Inside a robot's wrist joint, the thin flexible cup of a strain wave gear is screwed to the output. This part lies between the screw heads and the cup's boss.

- Boss: 32 mm outside, 16 mm bore. Beyond 32 mm the cup flexes and must not be touched.
- Eight places on a 24 mm circle, 45° apart. Two opposite ones hold 4 mm dowels, which must not creep out. The other six take M4 × 16 cap screws with 7 mm heads.
- The joint passes 82 N m at its peak, so clamping must be even.
- A 12.7 mm tube passes through the middle.
- A turning part starts 17 mm above the boss; the screw heads need 4 mm of that. A rubber seal on the tube, 18.7 mm outside, fills the last 4.5 mm below the turning part, so it starts 12.5 mm above the boss.
- Greased, closed housing. Quantity: 90 a year.

Six small heads alone would press on six spots of the boss and leave the dowel holes open. One flat ring joins the heads and covers the dowels, so it has holes at only six of the eight places.

It is 32 mm outside, the full width of the boss but no more, so the flexing cup stays free. The 16 mm bore matches the boss and clears the tube by 1.65 mm all round. The heads reach from 8.5 to 15.5 mm radius and so bear fully between the ring's edges at 8 and 16.

A thickness of 1.9 mm bridges the 4 mm dowel holes, and with the heads takes 5.9 of the 12.5 mm free under the seal.

The outline is flat, so S235 sheet is cut by laser with its 4.5 mm holes in the same pass. Tumbling takes off burrs that would hold the ring off the boss, and blackening suits the greased housing.

The part in OpenSCAD (millimetres):

```openscad
// Small washer ring.

$fn = 96;

eps = 0.01;

clearance = 4.5;  // M4
cap_head = 7;  // M4

cup_places = 8;
washer_ring_t = 1.9;

cup_bore = 16;
cup_pcd = 24;

// Six screws and two dowels. Their friction alone holds 450 N m in the large joint and 70 in the small; the dowels bear another 640 and 120.
module cup_screws() {
    for (k = [0 : cup_places - 1])
        if (k % 4 != 0)
            rotate([0, 0, k * 360 / cup_places])
                translate([cup_pcd / 2, 0, 0])
                    children();
}

difference() {
    cylinder(h = washer_ring_t, r = cup_pcd / 2 + cap_head / 2 + 0.5);
    translate([0, 0, -eps])
        cylinder(h = washer_ring_t + 2 * eps, d = cup_bore);
    cup_screws()
        translate([0, 0, -eps])
            cylinder(h = washer_ring_t + 2 * eps, d = clearance);
}
```
